People pour coolant through the top of this benchtop chiller, and technicians take it off to get inside. Positions in mm: x back from the cabinet's front face, y left from the centreline, z up from the bench.

- The cabinet's walls end at z 514. Their outer faces are at x 0, x 655 and y ±184.
- A catch fixed under the top's front edge engages as the top slides forward by 9 mm.
- At the rear, M4 screws enter the rear panel from behind at y ±150, z 502. Nothing else may need undoing, apart from a plug-in earth lead near y 120.
- A spill cup stands below, centred at x 563, y -119. Its rim is 122 in diameter with its upper face at z 530.5, and its mouth is 101 in diameter. Spilt coolant must land in the cup, not in the cabinet.
- Total height may not exceed 600.
- We build 3,000 machines a year, each with one top.

The spill cup sets both the height and the hole. Its rim reaches z 530.5, so the top lies at z 533, with 1.3 mm between rim and sheet. The hole is 111 mm across. That is wider than the cup's mouth, but the rim still reaches 5.5 mm under the hole's edge all round, so a drip from the edge lands on the rim.

The sides and front turn down to z 514 and finish flush with the walls. The rear edge goes 19 mm lower and laps over the outside of the rear panel. That gives the two screws their place, and it stops the top when it slides forward.

The earth stud sits in this rear edge at z 523. There it is above the panel's end and can point inwards, out of sight.

I make it from 1.2 mm DC01 steel, punched, bent and powder-coated, since coolant will be dripped on it. A 9 mm chamfer runs along the front.

The part in FreeCAD (millimetres):

```python
"""Top."""

import FreeCAD as App
import Part
from FreeCAD import Vector

X = Vector(1, 0, 0)
Z = Vector(0, 0, 1)
SIDES = (-1, 1)
L = 655
HW = 184
H = 514
LID = 19
T, R = 1.2, 2  # panel sheet, inside bend radius
BEND = R + T
LID_CHAMFER = 9
FILL_X, FILL_Y, FILL_D = 563, -119, 111
LID_SCREWS = [Vector(L, s * 150, H - 12) for s in SIDES]
EARTH = Vector(L + T, 120, H + 9)  # the stud's foot


def holes(d, depth, way, *places):
    return [Part.makeCylinder(d / 2, depth, p, way) for p in places]


def prism(corners, way):
    return Part.Face(Part.makePolygon(corners + corners[:1])).extrude(way)


def rounded(p, r):
    """Edges through the points p, with the radius r at each corner."""
    edges, at = [], p[0]
    for a, b, c in zip(p, p[1:], p[2:]):
        u, v = (b - a).normalize(), (c - b).normalize()
        back = r * (u - v).Length / (u + v).Length
        start, end = b - u * back, b + v * back
        middle = b + (v - u).normalize() * (r * (2 / (u + v).Length - 1))
        edges.append(Part.LineSegment(at, start).toShape())
        edges.append(Part.Arc(start, middle, end).toShape())
        at = end
    edges.append(Part.LineSegment(at, p[-1]).toShape())
    return edges


def bent(p, way):
    """A bent strip from the corners of its outer face; seen against way, the sheet lies to their left."""
    normal = Vector(way).normalize()
    left = [normal.cross(b - a).normalize() for a, b in zip(p, p[1:])]
    other = [c + (m + n) * (T / (1 + m.dot(n))) for c, m, n in zip(p, left[:1] + left, left + left[-1:])]
    edges = rounded(p, BEND)
    edges.append(Part.LineSegment(p[-1], other[-1]).toShape())
    edges += rounded(other[::-1], R)
    edges.append(Part.LineSegment(other[0], p[0]).toShape())
    return Part.Face(Part.Wire(edges)).extrude(way)


top, c = H + LID, LID_CHAMFER

# front, top and rear
profile = [(L + T, H - 19), (L + T, top), (c, top), (0, top - c), (0, H)]
lengthwise = bent([Vector(x, HW - BEND, z) for x, z in profile], Vector(0, -2 * (HW - BEND), 0))

# top and sides
profile = [(HW, H), (HW, top), (-HW, top), (-HW, H)]
crosswise = bent([Vector(c + 2, y, z) for y, z in profile], Vector(L + T - BEND - (c + 2), 0, 0))

# full side flanges
profile = [(0, H), (L + T, H), (L + T, top - BEND), (c - BEND, top - BEND), (0, top - c)]
flanges = [prism([Vector(x, y, z) for x, z in profile], Vector(0, T, 0)) for y in (-HW, HW - T)]

panel = lengthwise.fuse([crosswise] + flanges).removeSplitter()

cuts = holes(FILL_D, T, -Z, Vector(FILL_X, FILL_Y, top))
cuts += holes(4.8, T, X, *LID_SCREWS)
cuts += holes(4, T, -X, EARTH)

result = panel.cut(cuts).removeSplitter()
Part.show(result)
```
